A stabilised camera of about 35 g floats on four rubber dampers in a drone's nose, and this part ties the dampers to the frame. Its datum is the centre plane and the front pair of dampers, with y aft, in mm. The dampers stand at (±17, 0) and (±17, 21); each has a neck 3.6 across and a groove 1.2 wide. The frame offers two bosses for 1.7 tapping screws at (±25, 11). The camera's hanger, 17 wide, comes down from above between y 22 and 25.2, and a stop finger on the centre plane reaches forward to y 14. Leads drop behind the hanger as far as y 30. In front, screw heads leave room to y −7.7. Make 50,000 a year.

The grooves of the dampers set the thickness at 1.2 mm, so stiffness has to come from the material. I use PA6-GF30, moulded flat in two halves.

The plan is a U, open toward the rear. Two legs, 9.2 mm wide, carry two dampers each, and a bar 4.5 mm deep joins them in front, ending 0.7 mm short of the screw heads. The gap between the legs is 25.2 mm, which leaves 4.1 mm on each side of the hanger. That lets the floating part shake without touching. A bar across the back would stand where the leads hang, so there is none.

An ear on each leg reaches out to the frame's boss with a 2 mm clearance hole. The ears sit at y 11, about midway between the front and rear dampers, so the weight hardly tips the plate about its two screws. The damper holes are 3.6 mm, the size of the necks, and the dampers are pulled through.

CAD program (build123d, mm):

```python
"""Damper plate."""

from math import atan2, copysign, cos, radians, tan
from build123d import *

WALL = 1.2
DRAFT = 0.7
SIDES = (1, -1)
DAMPERS = [(s * 17, y) for y in (0, 21) for s in SIDES]
DAMPER_NECK = 3.6
PLATE_SCREWS = [(s * 25, 11) for s in SIDES]


def rounded(corners, inset=0.0):
    """A face from anticlockwise corners (x, y, radius), moved in by inset."""
    points, bends = [Vector(c[0], c[1]) for c in corners], []
    for k, here in enumerate(points):
        u, v = (here - points[k - 1]).normalized(), (points[(k + 1) % len(points)] - here).normalized()
        turn = atan2(u.cross(v).Z, u.dot(v))
        inward = Vector(-u.Y - v.Y, u.X + v.X)
        tip = here + inward * (inset / (1 + u.dot(v)))
        radius = max(corners[k][2] - inset * copysign(1, turn), 0.5) if corners[k][2] else 0
        run, sag = radius * tan(abs(turn) / 2), radius * (1 / cos(turn / 2) - 1)
        bends.append((tip - u * run, tip + inward.normalized() * copysign(sag, turn), tip + v * run))
    edges = []
    for k, (start, middle, end) in enumerate(bends):
        before = bends[k - 1][2]
        if (start - before).length > 1e-6:
            edges.append(Edge.make_line(before, start))
        if (end - start).length > 1e-6:
            edges.append(Edge.make_three_point_arc(start, middle, end))
    return Face(Wire(edges))


def both(half):
    """A half outline on +x and its mirror image."""
    return [*half, *((-x, y, r) for x, y, r in reversed(half) if x)]


def drafted(corners, z0, z1, inset=0.0, draft=DRAFT):
    """A prism on an outline at z0 that narrows toward z1."""
    face, rise = rounded(corners, inset), Vector(0, 0, abs(z1 - z0))
    prism = Solid.extrude_taper(face, rise, draft) if draft else Solid.extrude(face, rise)
    return (prism if z1 > z0 else prism.mirror(Plane.XY)).translate((0, 0, z0))


def plate(corners, z0, z1, inset=0.0):
    return drafted(corners, z0, z1, inset, 0)


def post(x, y, z0, z1, d, draft=DRAFT):
    """A round post, d across at z0, that narrows toward z1; a negative draft widens it."""
    height, foot = abs(z1 - z0), Plane((x, y, z0), x_dir=(1, 0, 0), z_dir=(0, 0, copysign(1, z1 - z0)))
    return Solid.make_cone(d / 2, d / 2 - height * tan(radians(draft)), height, foot) if draft else Solid.make_cylinder(d / 2, height, foot)


def hole(x, y, z0, z1, d):
    return post(x, y, z0, z1, d, 0)


plan = both([(21.8, -7, 3), (21.8, 6, 1), (27.8, 8, 2), (27.8, 14, 2), (21.8, 16, 1), (21.8, 25.6, 3), (12.6, 25.6, 3), (12.6, -2.5, 2)])
with BuildPart() as carrier:
    add(plate(plan, 0, WALL))
    add([*(hole(x, y, 0, WALL, DAMPER_NECK) for x, y in DAMPERS), *(hole(x, y, 0, WALL, 2) for x, y in PLATE_SCREWS)], mode=Mode.SUBTRACT)

result = carrier.part
```
